- Turning half of a rubbing-free seal at the inner side of a crusher's main bearing, and the spacer that places this bearing on the shaft. Spent grease leaves here and must keep rock dust out.
- Datum: the end face of the shaft's eccentric; distances run outward.
- Shaft: 240 mm journal, with a 15 mm fillet at the eccentric.
- Standing housing: a lip with a 300 mm bore from 15 to 29 mm, then a room of 436 mm up to 42 mm.
- Bearing: side face at 47 mm. Its inner ring is 320 mm across there, on a tapered sleeve whose thick end measures 274.5 mm.
- To free the bearing, the sleeve is driven at least 10 mm toward the eccentric.
- Speed 220 rpm, outdoors.
- Two per crusher: 40 a year.

Dust has to be stopped without a rubbing lip, so I give it a narrow way with corners. A 296 mm sleeve runs through the housing's lip with 2 mm of gap. Behind the lip a 432 mm disc turns the way outward, 3 mm from the lip and 2 mm from the room's wall. Grease pressed out through these gaps carries grit with it.

The disc ends at 42 mm, 5 mm short of the bearing's outer ring. Only a 312 mm collar goes on to 47 mm and meets the inner ring. That end is recessed 278 mm wide and 11 mm deep, so the tapered sleeve can be driven back.

The bore is 0.12 mm under the journal, and the ring is shrunk on. The grip stretches it by about 0.12 / 240 x 206,000 = 103 MPa, which S355 bears. A 15 mm chamfer clears the fillet. All of it is turned from a rolled ring.

CAD program (FreeCAD, mm):

```python
"""Inner labyrinth."""

import FreeCAD as App
import Part
from FreeCAD import Vector

EDGE = 1
INSIDE = 660
FRAME_BEARING_Y = 692
JOURNAL_D = 240
SLEEVE_ROOM_D, SLEEVE_ROOM_DEPTH = 278, 11
SHAFT_FILLET = 15
CRANK_Y = 645
FLOAT = 5
RING_GRIP = 0.12
SEAL_R = 156
SEAL_GAP = 2
SEAL_LIFT = 3
LIP_R, LIP_T, ABUT_R = 150, 14, 218


def section(corners):
    """Half a section (r, z) of a piece that is round about z."""
    points = [Vector(r, 0, z) for r, z in corners]
    return Part.Face(Part.makePolygon(points + points[:1]))


def land(d, low, high, low_edge=EDGE, high_edge=EDGE, way=-1):
    """One diameter of a turned piece from low to high, with the chamfers at its two ends."""
    r = d / 2
    return list(dict.fromkeys([(r + way * low_edge, low), (r, low + low_edge), (r, high - high_edge), (r + way * high_edge, high)]))


def bore_land(*sizes):
    return land(*sizes, way=1)


def spacer_profile(length, disc, back):
    """The adapter sleeve is driven back into its recess to free the bearing."""
    floor = length - SLEEVE_ROOM_DEPTH
    outside = land(2 * (LIP_R - SEAL_GAP), 0, disc, EDGE, 0) + land(2 * (ABUT_R - SEAL_GAP), disc, back) + land(2 * SEAL_R, back, length, 0)
    inside = bore_land(JOURNAL_D - RING_GRIP, 0, floor, SHAFT_FILLET) + bore_land(SLEEVE_ROOM_D, floor, length, 0)
    return outside + inside[::-1]


INNER_LABYRINTH_PROFILE = spacer_profile(FRAME_BEARING_Y - CRANK_Y, INSIDE + LIP_T + SEAL_LIFT - CRANK_Y, FRAME_BEARING_Y - FLOAT - CRANK_Y)

result = section(INNER_LABYRINTH_PROFILE).revolve(Vector(0, 0, 0), Vector(0, 0, 1), 360)
Part.show(result)
```
